One of these a year forms the starboard side of a 51.5 kg free-running ship model, 2,000 mm long and 330 mm in beam, for an indoor freshwater basin; its outside follows given ship lines, and weight should lie low. Measured from the stern, the centre plane and the keel, it joins the port side on the centre plane, a 12 mm transom at the stern and a deck whose underside is 287 mm up, and it shares two 8 mm tubes with the port side: one level, 42 up, and one upright at x = 31.5. It also seats a drive bed from x = 300 to 650 with its underside 8 up (38 wide to x = 535, then 66), eleven 3.2 mm pins sunk 17.5 mm at x = 1,900, 25 apart from 20 up, and a 168 × 12 × 8 mm bar under the deck, centred at x = 1,826 and 47 out, whose fore end pulls up with about 270 N when the bow is lifted.

One hull a year does not pay for a mould, and 51.5 kg leaves room for a heavy shell, so this is laminated plywood, routed. Split on the centre plane, the half is open to the cutter from both sides.

The wall is about 10 mm at the topsides, 33 at the turn of the bilge amidships (the inner skin lies 28 in and 20 up from the outer one there) and 20 at the bottom, which keeps the weight low. Toward the bow it stays thick up to the deck, because the pin holes go 18 mm deep and the bar needs wood to bed in; a rebate in the rim takes its fore end.

A trough for the drive line is cut to 7.85 mm above the keel, which leaves 0.15 mm for glue under the bed. Half-round grooves of 8.2 mm take the tubes. Three 8 mm dowel holes, 16 deep, line the halves up. The pin holes are 3.4 mm, for setting in epoxy.

The model, in CadQuery:

```python
"""Starboard hull."""

import math
import cadquery as cq

LENGTH, BEAM, DEPTH = 2000, 330, 293
DECK_T = 6
TRANSOM_T = 12
GLUE_LINE = 0.15
RIM = DEPTH - DECK_T
SIDE_WALL, BILGE_WALL, BOTTOM_WALL = 10, 28, 20  # thin above the water, so that the weight lies low
WALLS = [BILGE_WALL] * 5 + [24, 14] + [SIDE_WALL] * 3  # round a station, from the centre plane to the deck
THICK_BOW_X = 1850  # ahead of this the wall stays thick, for the studs and the outrigger
FOREFOOT_R = 45
NET = [
    (0, (5, 0), (5, 10), (5, 70), (5, 112), (64, 113), (110, 128), (116, 210), (124, 320)),
    (50, (5, 0), (5, 10), (5, 66), (5, 103), (70, 104), (119, 119), (123, 205), (128, 320)),
    (130, (6, 0), (8, 6), (8, 55), (6, 86), (80, 88), (130, 106), (133, 200), (135, 320)),
    (230, (10, 0), (22, 2), (26, 34), (26, 60), (94, 70), (141, 96), (143, 195), (143, 320)),
    (350, (20, 0), (42, 0), (54, 24), (68, 48), (122, 64), (153, 100), (152, 195), (152, 320)),
    (500, (38, 0), (70, 0), (96, 18), (122, 48), (153, 76), (161, 120), (160, 200), (160, 320)),
    (680, (62, 0), (100, 0), (134, 18), (157, 54), (164, 90), (165, 142), (165, 215), (165, 320)),
    *[(x, (74, 0), (114, 0), (148, 19), (165, 54), (165, 98), (165, 150), (165, 220), (165, 320)) for x in (860, 970, 1080, 1190)],
    (1340, (68, 0), (106, 0), (138, 20), (160, 56), (165, 98), (165, 150), (165, 220), (165, 320)),
    (1500, (46, 0), (80, 0), (112, 20), (138, 56), (154, 98), (160, 150), (162, 220), (164, 320)),
    (1640, (24, 0), (50, 0), (78, 18), (102, 54), (122, 98), (136, 150), (149, 220), (162, 320)),
    (1750, (10, 0), (30, 0), (52, 16), (69, 52), (85, 96), (101, 150), (125, 220), (158, 320)),
    (1815, (6, 0), (20, 0), (37, 16), (50, 50), (62, 95), (74, 150), (96, 220), (154, 320)),
    (1870, (4, 0), (14, 0), (27, 16), (37, 50), (43, 95), (51, 150), (66, 220), (102, 320)),
    (1940, (3, 0), (7, 0), (15, 16), (19, 50), (21, 95), (24, 150), (31, 220), (50, 320)),
    (2002, (2, 0), (2, 2), (2, 16), (2, 50), (2, 95), (2, 150), (2, 220), (2, 320)),
]
COUNTER = [(-5, 112.7), (42, 105.5), (76, 99.75), (119, 87), (150, 71), (166, 46), (167, 26), (182, 9), (240, -2)]  # stern profile, 20.25 over the propeller's tips
BED_Z = 8
TROUGH_TOP = 130
TROUGHS = [(205, 340, 24, 13, TROUGH_TOP), (285, 560, BED_Z - GLUE_LINE, 20, TROUGH_TOP), (520, 690, BED_Z - GLUE_LINE, 34, TROUGH_TOP)]  # from, to, floor, half width and top of the drive line's seat
DOWEL_D, DOWEL_L, DOWELS = 8, 30, [(760, 10), (1280, 10), (1850, 45)]
STUD_HOLE = 3.4
STUD_BORE = 18
STUD_X, STUD_Z = LENGTH - 100, range(20, 271, 25)
BAR = 20
RAIL_Y = 25
BRACKET_X = (1748, 1826, 1904)
BRACKET_HOLE = 12
BACKING_W, BACKING_T, BACKING_END = 12, 8, 6  # the outrigger is bolted through the deck into two bars
BACKING_X, BACKING_Y, BACKING_L = BRACKET_X[1], RAIL_Y + BAR / 2 + BRACKET_HOLE, BRACKET_X[2] - BRACKET_X[0] + 2 * BACKING_END
REBATE = (BACKING_X, BACKING_X + BACKING_L / 2 + 9, RIM - BACKING_T - GLUE_LINE, BACKING_Y + BACKING_W / 2 + 0.3, RIM + 20)  # their fore ends are bedded in the thick rim of the bow
SHAFT_Z = 42
TUBE_SEAT = 8.2
STOCK_X = 31.5
TUBE_GROOVES = [((155, 0, SHAFT_Z), (215, 0, SHAFT_Z)), ((STOCK_X, 0, 100), (STOCK_X, 0, 150))]


def bore(hull, start, way, d, length):
    return hull.cut(cq.Solid.makeCylinder(d / 2, length, cq.Vector(start), cq.Vector(way)))


def drilled(hull, start, way, d, depth):
    """A blind hole that ends in the drill's point."""
    point = cq.Solid.makeCone(d / 2, 0, d / 2 / math.tan(math.radians(59)), start + way * depth, way)
    return bore(hull, start, way, d, depth).cut(point)


def knots(count):
    return [0] * 3 + list(range(count - 2)) + [count - 3] * 3


def faired(values, t):
    """The cubic B-spline over these control values, at t."""
    k, span = knots(len(values)), min(int(t), len(values) - 4) + 3
    d = list(values[span - 3:span + 1])
    for r in (1, 2, 3):
        for j in range(3, r - 1, -1):
            a = (t - k[j + span - 3]) / (k[j + 1 + span - r] - k[j + span - 3])
            d[j] = d[j - 1] * (1 - a) + d[j] * a
    return d[3]


def station_curve(poles):
    """The cubic B-spline over these poles, through its points at the knots."""
    parameters = [float(t) for t in range(len(poles) - 2)]
    return cq.Edge.makeSpline(
        [faired(poles, t) for t in parameters],
        tangents=[(poles[1] - poles[0]) * 3, (poles[-1] - poles[-2]) * 3],
        parameters=parameters,
        scale=False,
    )


def hull_form(inside=False):
    """The port side's moulded form, or the room inside its wall, a little past the centre plane and the deck."""
    sections = []
    for step in range(3 * (len(NET) - 3) + 1):
        poles = [faired([cq.Vector(row[0], *row[i]) for row in NET], step / 3) for i in range(1, 9)]
        x = poles[0].x
        poles = [cq.Vector(x, -20, 0), cq.Vector(x, poles[0].y / 2 - 2, 0), *poles]
        if inside:
            bow = faired([row[0] > THICK_BOW_X for row in NET], step / 3)
            poles = [p + cq.Vector(0, -wall - bow * (BILGE_WALL - wall), BOTTOM_WALL) for p, wall in zip(poles, WALLS)]
        top = cq.Vector(x, poles[0].y, poles[-1].z)
        sections.append(cq.Wire.assembleEdges([station_curve(poles), cq.Edge.makeLine(poles[-1], top), cq.Edge.makeLine(top, poles[0])]))
    return cq.Solid.makeLoft(sections)


def hull_profile():
    low = COUNTER[-1][1]
    return (
        cq.Workplane("XZ")
        .spline(COUNTER)
        .lineTo(LENGTH - FOREFOOT_R, low)
        .tangentArcPoint((LENGTH, low + FOREFOOT_R), relative=False)
        .lineTo(LENGTH, RIM)
        .lineTo(COUNTER[0][0], RIM)
        .close()
    )


def trough(x0, x1, floor, half_width, top):
    return (
        cq.Workplane("XZ", origin=((x0 + x1) / 2, 0, (floor + top) / 2))
        .rect(x1 - x0, top - floor)
        .extrude(-half_width)
        .edges("|Y")
        .fillet(10)
    )


def stud_places(form):
    """Where the studs meet the skin, and the way out of it."""
    skin = max(form.Faces(), key=lambda f: f.Area())
    places = []
    for z in STUD_Z:
        line = cq.Edge.makeLine(cq.Vector(STUD_X, 0, z), cq.Vector(STUD_X, BEAM, z))
        p = max((v.Center() for v in line.intersect(form).Vertices()), key=lambda v: v.y)
        n = skin.normalAt(p).normalized()
        places.append((p, n * math.copysign(1, n.y)))
    return places


def make_port_hull():
    """Routed from laminated marine plywood, and sealed with epoxy. The sheath is laid over halves, keel seam and transom once they are glued; it is a coat, and not drawn"""
    form = hull_form()
    aft = cq.Workplane("YZ", origin=(TRANSOM_T, 0, 0)).rect(3 * BEAM, 3 * DEPTH).extrude(-BEAM)
    hull = hull_profile().extrude(-BEAM).cut(aft).intersect(form).cut(hull_form(inside=True))
    for seat in (*TROUGHS, REBATE):
        hull = hull.cut(trough(*seat))
    for a, b in TUBE_GROOVES:
        hull = bore(hull, a, cq.Vector(b) - cq.Vector(a), TUBE_SEAT, math.dist(a, b))
    for x, z in DOWELS:
        hull = bore(hull, (x, 0, z), (0, 1, 0), DOWEL_D, DOWEL_L / 2 + 1)
    for position, out in stud_places(form):
        hull = drilled(hull, position + out, out * -1, STUD_HOLE, STUD_BORE + 1)
    return hull


result = make_port_hull().mirror("XZ")
```
